- Closes the gear case of a toy and steadies the front ends of its shafts.
- Datum: crank axis, on the case's rim; seen from the gears, x right, y up. "In" is toward the gears, "out" away from them.
- Gear pins, 2 mm, fixed in the case, ending 1.9 out: first (−10.14, 24.25), second (−1, 16.6), third (10.81, 12.75). Their places scatter by about 0.1.
- Gear faces stop 0.5, 0.8 and 3.8 in, in that order.
- Crank: 8 mm journal, ending 1.7 out with a 0.3 chamfer, turning at 37 rpm, up to 45 N sideways.
- Pinion at (0, −16.72): 3 mm stub, from 6.6 to 3.6 in.
- Case screws, 2.2 mm: (0, −23.2), (14, 27), (−16.5, 11).
- Case rim, outside: rounds of radius 16.3 about the crank, 10.1, 11.9 and 12.1 about the three pins and 5.6 about the pinion, with webs out to the screws.
- Pads of the body shell touch at (±16, 17), 1.5 out.
- Loudspeaker at (0, 31): its magnet, 13.5 across, stands 2.2 out; elsewhere 3.6 is free.
- Greased. 200,000 a year.

Three fixed pins can't all fit three close holes if their places scatter, so I give each pin its own task. The third sets the lid's place in a 2.05 mm bore. The first stops it turning, in a slot as narrow but 0.3 mm longer, pointing at the third. The second has a 2.3 mm hole and only steadies its gear.

The lid is a flat 1.5 mm plate of injection-moulded ABS, which meets the shell's pads and passes under the magnet. The pins end beyond its face, so small caps stand out 1.5 mm over them and keep the bores blind.

On the inside, a hub round each pin ends 0.2 mm short of its gear and takes the end thrust. The tallest boss reaches 6.4 mm in and holds the pinion's stub.

The crank runs in a plain 8.2 mm hole. About 1.1 mm of its length bears, so 45 N makes 5 MPa, and only while a child forces a limb.

The model, in build123d:

```python
"""Gearbox lid. The origin lies 5 below the crank axis and 20.6 in from the case's rim; x is right, y up and z in."""

import math
from build123d import *

CUT = Mode.SUBTRACT
SIDES = (1, -1)


def polar(r, degrees, about=(0, 0)):
    return about[0] + r * math.cos(math.radians(degrees)), about[1] + r * math.sin(math.radians(degrees))


def heading(a, b):
    return math.degrees(math.atan2(b[1] - a[1], b[0] - a[0]))


def meeting(a, ra, b, rb, turn):
    """The point ra from a and rb from b, to the left (1) or right (-1) of the line from a to b."""
    d = math.dist(a, b)
    return polar(ra, heading(a, b) + turn * math.degrees(math.acos((ra ** 2 + d ** 2 - rb ** 2) / (2 * ra * d))), a)


THIN = 1.5  # the plate
DRAFT = 1.5
CORE_DRAFT = 0.7  # bosses, ribs and bores
ROOT_R = 0.7
PLAY = 0.2  # running fits
SLIP = 0.1  # located fits
CLEAR_D = 2.4
FINE = 0.5
COARSE = 0.6
MOTOR_TEETH, PINION_TEETH, WHEEL_TEETH, OUTPUT_TEETH = 9, (9, 10, 10), (32, 39, 40), 46
SPIN_PINION_TEETH = PINION_TEETH[2]
TAKE_UP = 0.08  # the pins stand so much nearer, as the load parts the gears by the play in their bores
CENTRES = [module * (pinion + wheel) / 2 - TAKE_UP for module, pinion, wheel in zip((FINE, FINE, FINE, COARSE), (MOTOR_TEETH, *PINION_TEETH), (*WHEEL_TEETH, OUTPUT_TEETH))]
MOTOR_AT, CRANK_AT, SECOND_AT = (0, 28.5), (0, 5), (-1, 21.6)
FIRST_AT = meeting(MOTOR_AT, CENTRES[0], SECOND_AT, CENTRES[1], -1)
THIRD_AT = meeting(CRANK_AT, CENTRES[3], SECOND_AT, CENTRES[2], -1)
SPIN_AT = (0, CRANK_AT[1] - CENTRES[3])
LAYER_A, LAYER_B, LAYER_C = (-9.7, -13.7), (-14.2, -16.8), (-17.6, -19.8)
GEAR_PIN_D = 2
GEAR_PIN_END = -22.5
GEAR_PIN_ROOM = 0.3  # in the lid, for the scatter of the pins' places
GEAR_HUB_D = 4.2
GEAR_STANDOUT = 0.3
CRANK_JOURNAL_D = 8
SPIN_STUB_D = 3
LID_Z = -20.6
LID_SCREWS = [(0, -18.2), (14, 32), (-16.5, 16)]


def outline(rounds, inset=0.0, z=0.0, least=0.3):
    """The line round a list of circles, anticlockwise, set in by inset; no corner gets sharper than least."""
    way = lambda a: Vector(math.cos(a), math.sin(a), 0)
    normals = [math.atan2(b[1] - a[1], b[0] - a[0]) - math.acos((a[2] - b[2]) / math.dist(a[:2], b[:2])) for a, b in zip(rounds, rounds[1:] + rounds[:1])]
    arcs = []
    for (x, y, r), a, b in zip(rounds, normals[-1:] + normals, normals):
        turn = (b - a) % math.tau if r > 0 else -((a - b) % math.tau)
        size = max(r - inset, least) if r > 0 else min(r - inset, -0.1)
        centre = Vector(x, y, z) - way(a + turn / 2) * ((size - (r - inset)) / math.cos(turn / 2))
        arcs.append([centre + way(a + turn * k / 2) * size for k in range(3)])
    return Wire([e for arc, to in zip(arcs, arcs[1:] + arcs[:1]) for e in (Edge.make_three_point_arc(*arc), Edge.make_line(arc[2], to[0]))])


def rounded_end(solid, z, edge):
    end = [e for e in solid.edges() if abs(e.start_point().Z - z) + abs((e @ 0.5).Z - z) < 1e-5]
    return solid.fillet(edge, end) if edge else solid


def slab(rounds, z0, z1, inset=0.0, edge=0.0, draft=DRAFT):
    """An outline drawn from z0 to z1 with draft, its far edge rounded."""
    lean, least = abs(z1 - z0) * math.tan(math.radians(draft)), edge + 0.1
    if not draft:
        return rounded_end(Solid.extrude(Face(outline(rounds, inset, z0, least)), (0, 0, z1 - z0)), z1, edge)
    return rounded_end(Solid.make_loft([outline(rounds, inset, z0, least + max(lean, 0)), outline(rounds, inset + lean, z1, least - min(lean, 0))], ruled=True), z1, edge)


def figure(points, plane=Plane.XY):
    """A face through points; a pair of points is an arc through the first to the second."""
    at, edges = points[0], []
    for step in [*points[1:], points[0]]:
        way = step if isinstance(step[0], tuple) else (step,)
        if math.dist(at, way[-1]) > 1e-9:
            spots = [plane.from_local_coords(p) for p in (at, *way)]
            edges.append(Edge.make_three_point_arc(*spots) if len(way) == 2 else Edge.make_line(*spots))
        at = way[-1]
    return Face(Wire(edges))


def turned(profile, at=(0, 0), side=1):
    """A profile of (r, z) revolved about z; side -1 turns it over."""
    return Pos(*at) * Rot(0, 0, 97) * Solid.revolve(figure(profile, Plane(origin=(0, 0, 0), x_dir=(1, 0, 0), z_dir=(0, -side, 0))), 360, Axis.Z)


def post(at, d, z0, z1, draft=CORE_DRAFT, lead=0.0):
    """A boss, peg or hole that is d across at z1 and wider at z0; lead chamfers a peg's tip."""
    root, way = d / 2 + abs(z1 - z0) * math.tan(math.radians(draft)), math.copysign(lead, z1 - z0)
    return turned([(0, z0), (root, z0), (d / 2, z1 - way), (d / 2 - lead, z1), (0, z1)], at)


def bore(at, d, z0, z1, lead=0.3, draft=CORE_DRAFT):
    """A seat that is d across at z1, entered at z0 through a chamfer; short ones are straight."""
    way, mouth = math.copysign(lead, z1 - z0), d / 2 + (abs(z1 - z0) > 3) * (abs(z1 - z0) - lead) * math.tan(math.radians(draft))
    return turned([(0, z0), (mouth + lead, z0), (mouth, z0 + way), (d / 2, z1), (0, z1)], at)


def joined(solids):
    return solids[0].fuse(*solids[1:]).clean()


GEAR_PLACES = (FIRST_AT, SECOND_AT, THIRD_AT)


def chamber(inset, z0, z1, draft=CORE_DRAFT):
    """The case round the gears: a round for each wheel, and webs out to the lid's screws."""
    webs = [[(*LID_SCREWS[0], 2.7), (*CRANK_AT, 12)], [(*LID_SCREWS[1], 3.2), (*SECOND_AT, 11.5)], [(*LID_SCREWS[2], 3.2), (*SECOND_AT, 11.5)]]
    wheels = [(CRANK_AT, COARSE * OUTPUT_TEETH + ROOT_R), *((at, FINE * teeth) for at, teeth in zip(GEAR_PLACES, WHEEL_TEETH)), (SPIN_AT, COARSE * SPIN_PINION_TEETH + 1)]
    lean = abs(z1 - z0) * math.tan(math.radians(draft))
    return joined([*(post(at, d + 4.6 - 2 * inset - 2 * lean, z0, z1, draft) for at, d in wheels), *(slab(web, z0, z1, inset, draft=draft) for web in webs)])


outer, hubs = LID_Z - THIN, (LAYER_C[1] - GEAR_STANDOUT - PLAY, LAYER_C[1] - PLAY, LAYER_B[1] - PLAY)
with BuildPart() as lid:
    add(chamber(0.12, LID_Z, outer, DRAFT))
    for at, d, z in zip(GEAR_PLACES, (GEAR_HUB_D, GEAR_HUB_D, GEAR_HUB_D - PLAY), hubs):
        add([post(at, d, LID_Z, z), post(at, GEAR_HUB_D + PLAY, outer, GEAR_PIN_END - 1.1, 5)])
    # the third pin sets the lid's place, the first clocks it in a slot that points at the third, and the second has room all round
    close, floor = GEAR_PIN_D + SLIP / 2, GEAR_PIN_END - SLIP
    add([bore(THIRD_AT, close, hubs[2], floor), bore(SECOND_AT, GEAR_PIN_D + GEAR_PIN_ROOM, hubs[1], floor, 0.2)], mode=CUT)
    slot = [(*polar(way * GEAR_PIN_ROOM / 2, heading(FIRST_AT, THIRD_AT), FIRST_AT), close / 2) for way in SIDES]
    add([slab(slot, hubs[0], floor, draft=0), slab(slot, hubs[0], hubs[0] - 0.3, -0.3, draft=45)], mode=CUT)
    add(post(SPIN_AT, SPIN_STUB_D + 2.6, LID_Z, LAYER_A[1] - GEAR_STANDOUT - PLAY))
    add(bore(SPIN_AT, SPIN_STUB_D + PLAY, LAYER_A[1] - GEAR_STANDOUT - PLAY, outer), mode=CUT)
    add(bore(CRANK_AT, CRANK_JOURNAL_D + PLAY, LID_Z, outer), mode=CUT)
    add([post(at, CLEAR_D, LID_Z, outer, 0) for at in LID_SCREWS], mode=CUT)

result = lid.part
```
